A servo motor turns a robot's upper arm through two spur stages, and this is the large wheel of the first. Its shaft has a 25.02 mm seat, 26 mm long between a shoulder, which is the datum, and a bearing's inner ring; a key 8 mm wide and 18 mm long stands 3 mm out of it. The motor's pinion has 13 teeth of module 1.25, shifted by +0.4, lies 98.125 mm away and covers 0 to 22 mm from the datum. A hub 130 mm across turns on another shaft 157.5 mm away. Peak torque on the wheel is 274 N m, in both directions, in oil. We build 3,000 a year.

The centre distance fixes the tooth count: 2 x 98.125 / 1.25 − 13 = 144, with a shift of −0.4 to match the pinion. The tips are then 181.5 mm across and pass the neighbouring hub by 1.75 mm.

The teeth are 18 mm wide and lie at 2 to 20 mm, so the pinion overlaps them by 2 mm at each side. A 44 mm hub fills the 26 mm between shoulder and bearing and sets the wheel's place.

The key alone would be overloaded at 274 N m. I therefore grind the bore to 24.98 mm and shrink the wheel on. By estimate, 0.04 mm of interference gives about 165 MPa under the rim, which holds some 350 N m at a friction of 0.12. The key is a second safeguard.

16MnCr5 is forged, turned, hobbed and case-hardened, for hard flanks over a tough core. The flanks are then ground. The web is a plain disc.

CAD program (CadQuery, mm):

```python
"""Axis 4 first gear. It turns about Z; the shaft's shoulder, the datum, lies at z = -201, and the bearing's inner ring above it at z = -175."""

import math
import cadquery as cq


def polar(r, angle, at=(0, 0)):
    return at[0] + r * math.cos(math.radians(angle)), at[1] + r * math.sin(math.radians(angle))


SHRINK = 0.0016  # share of the diameter that comes off the bore of a shrunk wheel
SHAFT_4_END = -201
GEAR_4_FLOOR = -175
MODULE, TEETH, SHIFT, START, END = 1.25, 144, -0.4, -199, -181
BACKLASH = 0.02  # at this backlash the flanks are ground after hardening
SHAFT_KEY = (8, 7, 18, 4)
CHAMFER = 0.5
TIP_RADIUS = MODULE * (TEETH / 2 + 1 + SHIFT)


def tooth_gaps():
    """The gaps of a 20 degree involute gear about Z; a tooth stands on X."""
    pressure, pitch_r = math.radians(20), MODULE * TEETH / 2
    base, tip = pitch_r * math.cos(pressure), TIP_RADIUS
    root = tip - 2.25 * MODULE
    half = (math.pi / 2 + 2 * SHIFT * math.tan(pressure) - BACKLASH / MODULE) / TEETH

    def flank(r, side):
        roll = math.acos(min(base / r, 1))
        thick = math.degrees(half + math.tan(pressure) - pressure - math.tan(roll) + roll)
        return polar(r, 180 / TEETH + side * (180 / TEETH - thick))

    low, middle, high = [root + (tip + 0.1 - root) * share for share in (0, 0.47, 1)]
    gap = (
        cq.Workplane("XY", origin=(0, 0, START))
        .moveTo(*flank(low, -1))
        .threePointArc(flank(middle, -1), flank(high, -1))
        .lineTo(*polar(tip + 1, 180 / TEETH))
        .lineTo(*flank(high, 1))
        .threePointArc(flank(middle, 1), flank(low, 1))
        .close()
        .extrude(END - START)
        .val()
    )
    return cq.Workplane("XY").polarArray(0, 0, 360, TEETH).eachpoint(lambda loc: gap.moved(loc))


JOURNAL = 25 + 0.02  # m6
WHEEL_BORE = round(JOURNAL * (1 - SHRINK), 2)
HUB = round(1.75 * JOURNAL)

bore_r, hub_r = WHEEL_BORE / 2, HUB / 2

# A turned profile with its outer corners broken.
profile = [
    (bore_r + CHAMFER, SHAFT_4_END),
    (hub_r - CHAMFER, SHAFT_4_END),
    (hub_r, SHAFT_4_END + CHAMFER),
    (hub_r, START),
    (TIP_RADIUS - CHAMFER, START),
    (TIP_RADIUS, START + CHAMFER),
    (TIP_RADIUS, END - CHAMFER),
    (TIP_RADIUS - CHAMFER, END),
    (hub_r, END),
    (hub_r, GEAR_4_FLOOR - CHAMFER),
    (hub_r - CHAMFER, GEAR_4_FLOOR),
    (bore_r + CHAMFER, GEAR_4_FLOOR),
    (bore_r, GEAR_4_FLOOR - CHAMFER),
    (bore_r, SHAFT_4_END + CHAMFER),
]
blank = cq.Workplane("XZ").polyline(profile).close().revolve(360, (0, 0, 0), (0, 1, 0))

keyway_top = bore_r + SHAFT_KEY[1] - SHAFT_KEY[3] + 0.3
keyway = (
    cq.Workplane("XY", origin=(0, 0, SHAFT_4_END - 1))
    .center(keyway_top / 2, 0)
    .rect(keyway_top, SHAFT_KEY[0])
    .extrude(GEAR_4_FLOOR - SHAFT_4_END + 2)
)

result = blank.cut(keyway).cut(tooth_gaps())
```
